Design the seat between a welded beam and a size 30 profile rail. Each 4 m row takes five in line, and we need 2,000 a year. The beam's top is 80 wide with 10 mm corner radii and a 6 mm wall; it is as welded, up to 2 mm out of flat, and can't be milled. Our mill takes a metre.

Datum: the rail's centre line, at mid-length of the seat, on the beam's nominal top. The rail's underside must lie 15 above it, straight along the whole row. The rail is 28 wide, with M8 screws at 80 pitch, ten to a seat, and needs an edge to be pushed against on the inboard side. Outboard, a carriage arm passes 38 from the centre line, lower than the seat. A 6 mm key marks the carriage's zero: 80 to the right of mid-length, seen from outboard, reaching 25 from the centre line and 7 below the rail's underside. Each rail block brings up to 4.5 kN down or 3 kN up.

The beam can't be a datum, so the seat brings its own. It is a sawn S235 bar, 799 × 70 × 15, with bed, shoulder and holes milled in one clamping. Five bars leave 1 mm between neighbours in the 4 m row.

The bed is milled down to 12 mm, which leaves a shoulder 3 high for the rail to be pushed against. The other 3 mm of the 15 is epoxy, enough to swallow a beam 2 mm out of flat. Four M6 grub screws level the bar while the epoxy sets; then six M6 screws hold it to the beam. Their heads are sunk at least 0.5 below the surface, with 5.5 mm of steel under them.

The M8 holes go right through the 12 mm bed. At 70 wide the bar stays 3 mm clear of the carriage arm. A 6 mm groove, 7 deep, in the outboard edge takes the zero key.

The model, in OpenSCAD:

```openscad
// Rail seat. z = 0 is the bar's underside, 3 above the beam's nominal top; +y points inboard.

$fn = 96;

eps = 0.01;

MARK_W = 6;
M6_CLEAR = 6.6;
M6_COUNTERBORE = 11;
TRACK_L = 4000;
// rail seats, in lengths that the mill's table takes
SEATS = 5;
SEAT_W = 70;
SEAT_T = 15;
BED_T = 12;
SEAT_SCREW_Y = 22;
SEAT_SCREW_PITCH = 360;
SEAT_JACK_PITCH = 640;
SEAT_MARK_X = 80;
SEAT_PITCH = TRACK_L / SEATS;
SEAT_GAP = 1;
RAIL_W = 28;
RAIL_PITCH = 80;
RAIL_SCREWS = 50;

function row(middle, pitch, count) =
    [for (k = [0 : count - 1]) middle + pitch * (k - (count - 1) / 2)];

SEAT_SCREW_XS = row(0, SEAT_SCREW_PITCH, 3);
SEAT_JACK_XS = row(0, SEAT_JACK_PITCH, 2);

SEAT_L = SEAT_PITCH - SEAT_GAP;
SEAT_MARK_DEPTH = 7;
SEAT_MARK_L = 20;
SEAT_UNDER_HEAD = 5.5;
SEAT_SIDES = [[-SEAT_SCREW_Y, BED_T], [SEAT_SCREW_Y, SEAT_T]];  // on the bed, and on the shoulder

module through_hole(d, top) {
    translate([0, 0, -eps])
        cylinder(d = d, h = top + 2 * eps);
}

module screw_hole(top) {
    through_hole(M6_CLEAR, top);
    translate([0, 0, SEAT_UNDER_HEAD])
        cylinder(d = M6_COUNTERBORE, h = top - SEAT_UNDER_HEAD + eps);
}

// The top of a bar, milled down from its -y edge to a shoulder.
module bed(length, width, height, shoulder_y, depth) {
    translate([-length / 2 - 2, -width / 2 - 2, height - depth])
        cube([length + 4, width / 2 + shoulder_y + 2, depth + 1]);
}

// A slot along y, centred on the origin and cut down from z = 0.
module mark(length, depth) {
    translate([0, 0, -depth])
        linear_extrude(depth + eps)
            hull()
                for (side = [-1, 1])
                    translate([0, side * (length - MARK_W) / 2])
                        circle(d = MARK_W);
}

module rail_seat() {
    difference() {
        translate([-SEAT_L / 2, -SEAT_W / 2, 0])
            cube([SEAT_L, SEAT_W, SEAT_T]);

        bed(SEAT_L, SEAT_W, SEAT_T, RAIL_W / 2, SEAT_T - BED_T);

        for (x = row(0, RAIL_PITCH, RAIL_SCREWS / SEATS))
            translate([x, 0, 0])
                through_hole(8, BED_T);

        translate([SEAT_MARK_X, -SEAT_W / 2, BED_T])
            mark(SEAT_MARK_L, SEAT_MARK_DEPTH);

        for (side = SEAT_SIDES) {
            for (x = SEAT_SCREW_XS)
                translate([x, side[0], 0])
                    screw_hole(side[1]);
            for (x = SEAT_JACK_XS)
                translate([x, side[0], 0])
                    through_hole(6, side[1]);
        }
    }
}

rail_seat();
```
